A wheel frame swings a few degrees on a fixed 16 mm shoulder screw, and we need the bearing housing for it.

It is fixed in the frame's side arm, a 6 mm steel plate with a 26.3 mm hole. Measured outward along the screw from the inner support's face, the arm lies between 32 and 38, and the outer support's face is at 45. Everything must fit between the supports.

Two plain polymer bushes go in, one from each end. Each is 16 bore, 18 outside and 16 long, with a flange 24 across and 1 thick. The frame should have about 1 mm of side play at the outer support.

The radial load is about 350 N. Nobody will grease it. We build 50 frames a year with two of these in each.

A longer housing keeps the two bushes apart and the arm square on its screw. Mine is 36 mm long, just over the 32 mm that the bushes fill. The arm sits right over the outer bush, which therefore takes nearly all the load: 350 / (16 × 16) = 1.4 MPa, still little for a plain polymer bush.

It is turned from S235 bar, which welds well to the arm. The body is 30 mm across for 25 mm of its length, then steps down to a 26 mm neck. The neck slips into the arm's hole, and the step seats against the plate, which sets the position before welding.

The neck stands 5 mm past the arm. With the bush's 1 mm flange, that leaves the 1 mm of play wanted at the outer support. Most of the length lies on the inner side, where there is room.

The 18 mm bore is reamed after welding, because the heat would pull a finished bore out of round and pinch the bushes. Walls of 4 and 6 mm remain.

The part in build123d (millimetres):

```python
"""Rocker boss: the bearing housing in the frame's side arm.

z = 0 is its inner end, 7 mm out from the inner support's face, and z points outward.
GEAR_X (the arm's inner face) and BOSS_X (this inner end) are measured from the machine's middle.
"""

from build123d import *

GEAR_X = 176
BOSS_X, BOSS_L, BOSS_D, BOSS_NECK, BUSH_D = 151, 36, 30, 26, 18


def outline(plane, corners):
    """A polygon; a third number rounds that corner."""
    with BuildSketch(plane) as shape:
        with BuildLine():
            Polyline(*[c[:2] for c in corners], close=True)
        make_face()
        for c in corners:
            if len(c) > 2:
                fillet(shape.vertices().sort_by_distance((*c[:2], 0))[0], c[2])
    return Sketch([f if f.normal_at().dot(plane.z_dir) > 0 else -f for f in shape.sketch.faces()])


def turned(profile):
    """A body of revolution about z, from (radius, z) corners."""
    revolve(outline(Plane.XZ, profile), Axis.Z)


BOSS_PROFILE = [(BOSS_D / 2 - 0.5, 0), (BOSS_D / 2, 0.5), (BOSS_D / 2, GEAR_X - BOSS_X), (BOSS_NECK / 2, GEAR_X - BOSS_X), (BOSS_NECK / 2, BOSS_L - 0.5), (BOSS_NECK / 2 - 0.5, BOSS_L)]

with BuildPart() as boss:
    turned([(BUSH_D / 2, 0), *BOSS_PROFILE, (BUSH_D / 2, BOSS_L)])

result = boss.part
```
